We need the plinth of a telegraph key that sits on a guitar pedal's lid. It is the most visible part, so it should look like an old key's base, and the screws from the lid may not break through its top.

Datum: centre of the underside, x towards the key's tail. The top is at z 11, which sets the pivot height. Four M3 screws come up from the lid at (±17, ±16) and reach 6.5 mm in. A pivot bracket stands on top at x 10.5, on two M3 screws at y ±4.5 that reach 5 mm down. Three M4 screws pass upwards at (-11.5, 0) and (25, ±11.5); their heads, 8 mm wide and 3.1 mm high, must disappear into the underside. A stop screw presses on the top at (32.5, 0) with 18 N.

A shoe on the key can tip the bracket sideways with 2.2 Nm. The lid is free from x -45 to 40 and y ±30. Keep it under 110 g. Yearly need: 2,000.

An 11 mm thick block with threads from both sides suits milling from flat bar, in two set-ups. In aluminium 6061-T6 it weighs about 90 g; brass would be about three times that. It is anodised black, with the threads plugged.

I make it 77 x 44 mm with bowed ends of 42 mm radius and a small step round the top, 2 mm wide and 1.2 mm high, with rounded edges, for the look of an old key. The outline has only outside corners, so any cutter can run round it. The top stays flat to about x 35, so the stop screw lands well inside the edge.

The six M3 holes are blind: 7.5 mm of thread in a 9 mm hole, which leaves 2 mm of metal, so the lid screws don't show. The M4 screws get 4.5 mm holes with recesses 9 mm wide and 3.3 mm deep, so their heads lie 0.2 mm below the underside.

CAD program (CadQuery, mm):

```python
"""Key base."""

import math

import cadquery as cq

PITCH = {3: 0.5, 4: 0.7, 8: 0.75, 12: 0.75}  # M8 and M12 are fine threads
CLEAR = {3: 3.4, 4: 4.5}
THREAD_DEPTH, DRILL_DEPTH = 7.5, 9  # blind M3 holes
BASE_X, BASE_L, BASE_W, BASE_H, BASE_BOW, BASE_R = 18.5, 77, 44, 11, 42, 3
STEP_W, STEP_H, STEP_R = 2, 1.2, 1
BASE_SCREWS = [(i * 17, j * 16) for i in (-1, 1) for j in (-1, 1)]
POST_X, POST_Y = 43.5, 11.5  # the binding posts are ornaments on the all-metal key
RECESS_D, RECESS_H = 9, 3.3  # for the posts' screw heads
PIVOT_X = 29
FOOT_SCREW_Y = 4.5
CONTACT_ARM = 22
POSTS = [(PIVOT_X - CONTACT_ARM, 0), (POST_X, -POST_Y), (POST_X, POST_Y)]


def blind_thread(wp, points, size, thread=THREAD_DEPTH, drill=DRILL_DEPTH):
    wp = wp.pushPoints(points).hole(size, thread)
    return wp.pushPoints(points).hole(size - PITCH[size], drill)


def base_block(height, inset=0):
    y = BASE_W / 2 - inset
    x = BASE_L / 2 - BASE_BOW + math.sqrt((BASE_BOW - inset) ** 2 - y**2)
    end = BASE_L / 2 - inset
    return (
        cq.Workplane("XY")
        .moveTo(-x, -y)
        .lineTo(x, -y)
        .threePointArc((end, 0), (x, y))
        .lineTo(-x, y)
        .threePointArc((-end, 0), (-x, -y))
        .close()
        .extrude(height)
        .edges("|Z")
        .fillet(BASE_R - inset / 2)
        .faces(">Z")
        .edges()
        .fillet(STEP_R)
    )


base = base_block(BASE_H - STEP_H).union(base_block(BASE_H, STEP_W))
base = blind_thread(
    base.faces(">Z").workplane(origin=(0, 0, 0)),
    [(PIVOT_X - BASE_X, y) for y in (-FOOT_SCREW_Y, FOOT_SCREW_Y)],
    3,
)
base = blind_thread(base.faces("<Z").workplane(origin=(0, 0, 0)), BASE_SCREWS, 3)
result = (
    base.faces("<Z")
    .workplane(origin=(0, 0, 0))
    .pushPoints([(x - BASE_X, y) for x, y in POSTS])
    .cboreHole(CLEAR[4], RECESS_D, RECESS_H)
)
```
